A belt conveyor brings glued timber blocks into our machine. It stands on two members that cross its frame; please design these. 80 a year.

The frame's two rails are steel channels, 75 mm high and 5 mm thick, open toward each other, with their outer faces 340 mm apart. Take y from the front rail's outer face, and z from the upper side of the rails' lower flanges. Inside the rails there is 65 mm of height.

The conveyor's two side plates have feet 70 mm long and 15 mm thick. They stand at z 40, centred at y 61.5 and 286.5. Each foot has two M8 threads from below, 20 mm either side of the member's centre line, for cap screws with 13 mm heads.

Conveyor and block weigh an estimated 60 kg, of which one member takes three quarters, 440 N. The feet must line up across both members. Wash water drips here.

The conveyor needs two level seats between the rails. A 75 x 40 x 5 mm channel in S235, laid flat with its back up, stands on the rails' lower flanges and brings its back to exactly 40 mm. It is sawn to 330 mm, the space between the two webs, and welded in.

With square ends it does not seat. The rails are the same channel, and their root radii fill 10 mm of the corners where its flanges should stand. So the lower corner of each flange is cut off by 12 x 12 mm at both ends.

Each foot puts 220 N on it, 56.5 mm from the end at most. That is about 12 N m, or 3 MPa, so strength does not matter. The 75 mm width does: it carries the whole 70 mm foot.

Welding pulls the frame, so the four 9 mm holes are drilled in line afterwards. They leave the M8 screws 0.5 mm all round.

The screw heads reach 26.5 mm from the centre line, but the web is flat only to 22.5 mm, where the root radius begins. A 14 mm spot face, 0.5 mm deep, gives each head a square seat.

CAD program (build123d, mm):

```python
"""Infeed cross member.

x = 0 on its centre line, z = 0 on its back, 40 above the rails' lower flanges. The front rail's outer face lies at y = 130.
"""

from build123d import *

RIGHT = (1, 0, 0)
REAR = (0, 1, 0)
UP = (0, 0, 1)
DOWN = (0, 0, -1)
CUT = Mode.SUBTRACT
CLEAR = {4: 4.5, 5: 5.5, 6: 6.6, 8: 9, 10: 11, 12: 13.5}  # ISO 273 clearance holes
CHANNEL_W, CHANNEL_D, CHANNEL_T = 75, 40, 5
CORNER = 12  # cut off the flanges' lower corners; the rails' root radii fill 10
SPOT_D = 14
SPOT_T = 0.5
INFEED_FRONT = 130
INFEED_REAR = 470
SIDE_T = 15
SIDE_Y = [184, 409]


def across(axis, at):
    """Sketch plane square to an axis. Outlines on it are (y, z), (x, z) or (x, y)."""
    return {"x": Plane.YZ.offset(at), "y": Plane.XZ.offset(-at), "z": Plane.XY.offset(at)}[axis]


def sweep_along(sketch, axis, start, end, mode=Mode.ADD):
    extrude(sketch, end - start, dir={"x": RIGHT, "y": REAR, "z": UP}[axis], mode=mode)


def prism(axis, start, end, outline, mode=Mode.ADD):
    with BuildSketch(across(axis, start)) as section:
        Polygon(*outline, align=None)
    sweep_along(section.sketch, axis, start, end, mode)


def seat(point, way):
    """A place whose z points that way; its x stays along the machine where it can."""
    return Plane(point, x_dir=REAR if way[0] else RIGHT, z_dir=way).location


def seats(points, way):
    return [seat(point, way) for point in points]


def bosses(points, way, d, length, mode=Mode.ADD):
    if points:
        with Locations(*seats(points, way)):
            Cylinder(d / 2, length, align=(Align.CENTER, Align.CENTER, Align.MIN), mode=mode)


def drill(points, way, d, depth):
    bosses(points, way, d, depth, CUT)


def channel_outline(width=CHANNEL_W, depth=CHANNEL_D):
    """Rolled channel: its back on the first axis, its flanges along the second. Its taper and root radii are left off"""
    w, d, t = width / 2, depth, CHANNEL_T
    return [(-w, 0), (w, 0), (w, d), (w - t, d), (w - t, t), (t - w, t), (t - w, d), (-w, d)]


y0 = INFEED_FRONT
y1 = INFEED_REAR
holes = [(x, y + SIDE_T / 2) for x in (-20, 20) for y in SIDE_Y]

with BuildPart() as part:
    prism("y", y0 + CHANNEL_T, y1 - CHANNEL_T, [(u, -v) for u, v in channel_outline()])
    for end, inward in ((y0 + CHANNEL_T, CORNER), (y1 - CHANNEL_T, -CORNER)):
        prism("x", -CHANNEL_W / 2, CHANNEL_W / 2, [(end, -CHANNEL_D), (end + inward, -CHANNEL_D), (end, CORNER - CHANNEL_D)], CUT)
    drill([(x, y, 0) for x, y in holes], DOWN, CLEAR[8], CHANNEL_T)
    drill([(x, y, -CHANNEL_T) for x, y in holes], UP, SPOT_D, SPOT_T)

result = part.part
```
